If a robot's carriage overruns its track, rubber-like buffers catch it. This part holds one buffer above the end of a beam.

Datum is the beam's centre; "in" means toward the middle of the track.

- The beam ends in a flange with holes for M16 bolts at 85 in and 10 up, 85 in and 35 down, 20 in and 85 down, and 35 out and 85 down. The flange reaches 60 mm out, 110 mm in and 110 mm down, and its lower inner corner is cut off by 60 mm each way.
- The buffer, 64 mm across with an M12 stud, sits 210 mm straight up.
- One buffer may have to take 220 J alone over its 60 mm stroke.
- The carriage's underside passes 275 mm up. With the buffer squeezed, a guard passes 115 mm in.
- 240 a year, indoors.

The buffer pushes the plate away from the beam, high above the bolts, so this is a cantilever and thickness matters most. Taking the buffer's force as rising evenly, 220 J over 60 mm peaks at 2 × 220 / 0.06 = 7.3 kN.

At the upper bolt, 200 mm lower, that bends the plate with 1.5 kN m. The section there is 170 mm wide less one hole. At 25 mm thick it sees about 90 MPa, plus some twist, because the bolts lie to one side. I take S355 to leave room for that twist and for a buffer that stiffens near the end of its stroke.

The outline follows the flange at the bottom, with its corner cut off. Above the bolts it narrows to 130 mm, which still backs the whole 64 mm buffer. It ends 260 mm up, 15 mm under the carriage, and 110 mm in, 5 mm short of the guard. The blank is laser-cut and its holes are drilled in a jig.

CAD program (build123d, mm):

```python
"""End plate, drawn lying flat: x is in, y is up, and z runs along the beam's centre line."""

from collections import namedtuple
from build123d import *

PITCH = {3: 0.5, 4: 0.7, 5: 0.8, 6: 1, 8: 1.25, 10: 1.5, 12: 1.75, 16: 2, 20: 2.5}
CLEAR = {3: 3.4, 4: 4.5, 5: 5.5, 6: 6.6, 8: 9, 10: 11, 12: 13.5, 16: 17.5, 20: 22}
LEAD_IN = 0.8
TUBE = 120
BEAM_TOP = 805
END_T = 25
FLANGE_BOLTS = [(85, 10), (85, -35), (20, -85), (-35, -85)]
END_PLATE = [(-60, 260, 8), (-60, -110, 8), (50, -110), (110, -50), (110, 36), (70, 76), (70, 260, 8)]
BUFFER_Z = 955
X, Y, Z = Vector(1, 0, 0), Vector(0, 1, 0), Vector(0, 0, 1)
CUT = Mode.SUBTRACT
Holes = namedtuple("Holes", "at out d depth kind fine", defaults=["clear", 0])
Flat = namedtuple("Flat", "plane corners high")


def facing(at, out, x=None):
    return Plane(origin=at, z_dir=out, x_dir=x or (X if abs(out.X) < 0.9 else Y))


def on(plane, points=((0, 0),), z=0):
    return [plane.from_local_coords((u, v, z)) for u, v in points]


def outline(corners):
    """A sketch through corners (u, v) or (u, v, radius)."""
    points = [c[:2] for c in corners]
    clockwise = sum(a[0] * b[1] - a[1] * b[0] for a, b in zip(points, points[1:] + points[:1])) < 0
    with BuildSketch() as sketch:
        Polygon(*(points[::-1] if clockwise else points), align=None)
        for u, v, *r in corners:
            if r and r[0]:
                fillet(sketch.vertices().sort_by_distance((u, v, 0))[0], r[0])
    return sketch.face()


def slab(corners, high, plane=Plane.XY, draft=0, edge=0, mode=Mode.ADD):
    """Extrudes an outline from a plane, with draft and a rounded far edge."""
    with BuildPart() as lump:
        extrude(plane * (outline(corners) if isinstance(corners, list) else corners), high, dir=plane.z_dir, taper=draft)
        if edge:
            fillet(lump.faces().sort_by(Axis(plane.origin, plane.z_dir))[-1].edges(), edge)
    add(lump.part, mode=mode)


def turned(profile, plane=Plane.XY, mode=Mode.ADD):
    """Revolves corners (r, z) or (r, z, radius) about a plane's normal."""
    revolve(plane * (Plane.XZ * outline(profile)), Axis(plane.origin, plane.z_dir), mode=mode)


def sleeve(d, bore, z0, z1, lead=0):
    """The profile of a ring or pin, with lead-in chamfers."""
    r, b = d / 2, bore / 2
    outer = [(r - lead, z0), (r, z0 + lead), (r, z1 - lead), (r - lead, z1)] if lead else [(r, z0), (r, z1)]
    return outer + ([(b + lead, z1), (b, z1 - lead), (b, z0 + lead), (b + lead, z0)] if lead and b else [(b, z1), (b, z0)])


def drilled_depth(holes):
    return holes.depth + (3 * PITCH[holes.d] if holes.kind == "tap" else 0)


def hole_profile(holes):
    r, deep = holes.d / 2, drilled_depth(holes)
    core = r - PITCH[holes.d] / 2 if holes.kind == "tap" else r
    point = 0.6 * core if holes.kind in ("tap", "ream") else 0
    mouth = [(r + LEAD_IN + 1, 1), (r, -LEAD_IN)] if "ream" in holes.kind else [(r, 1)]
    return [(0, 1), *mouth, (r, -holes.depth), *([(core, -holes.depth), (core, -deep)] if core < r else []), (0, -deep - point)]


def seat_profile(seat):
    r, b, top = seat.d / 2, seat.boss / 2, seat.high
    if seat.mouth and b:
        return [(b, 0), (r, 0), (r, top + 1), (b - LEAD_IN, top + 1), (b - LEAD_IN, seat.mouth), (b, seat.mouth - LEAD_IN)]
    if seat.mouth:
        return [(0, 0), (r, 0), (r, seat.mouth - LEAD_IN), (r + LEAD_IN + 0.5, seat.mouth + 0.5), (0, seat.mouth + 0.5)]
    return sleeve(seat.d, seat.boss, 0, top + 1)


def machine(features):
    """Cuts a piece's flats, seats and holes."""
    cutters = []
    for f in features.values():
        with BuildPart() as cutter:
            if isinstance(f, Flat):
                slab(f.corners, f.high + 1)
            else:
                turned(hole_profile(f) if isinstance(f, Holes) else seat_profile(f))
        planes = [f.plane] if isinstance(f, Flat) else [facing(p, f.out) for p in f.at]
        cutters += [plane * cutter.solid() for plane in planes]
    if cutters:
        add(cutters, mode=CUT)


BUFFER_UP = BUFFER_Z - BEAM_TOP + TUBE / 2
END_PLATE_CUTS = {
    "bolts": Holes(on(Plane.XY, FLANGE_BOLTS, END_T / 2), Z, CLEAR[16], END_T + 1),
    "buffer": Holes([Vector(0, BUFFER_UP, END_T / 2)], Z, CLEAR[12], END_T + 1)}

with BuildPart() as plate:
    slab(END_PLATE, END_T, Plane.XY.offset(-END_T / 2))
    machine(END_PLATE_CUTS)

result = plate.part
```
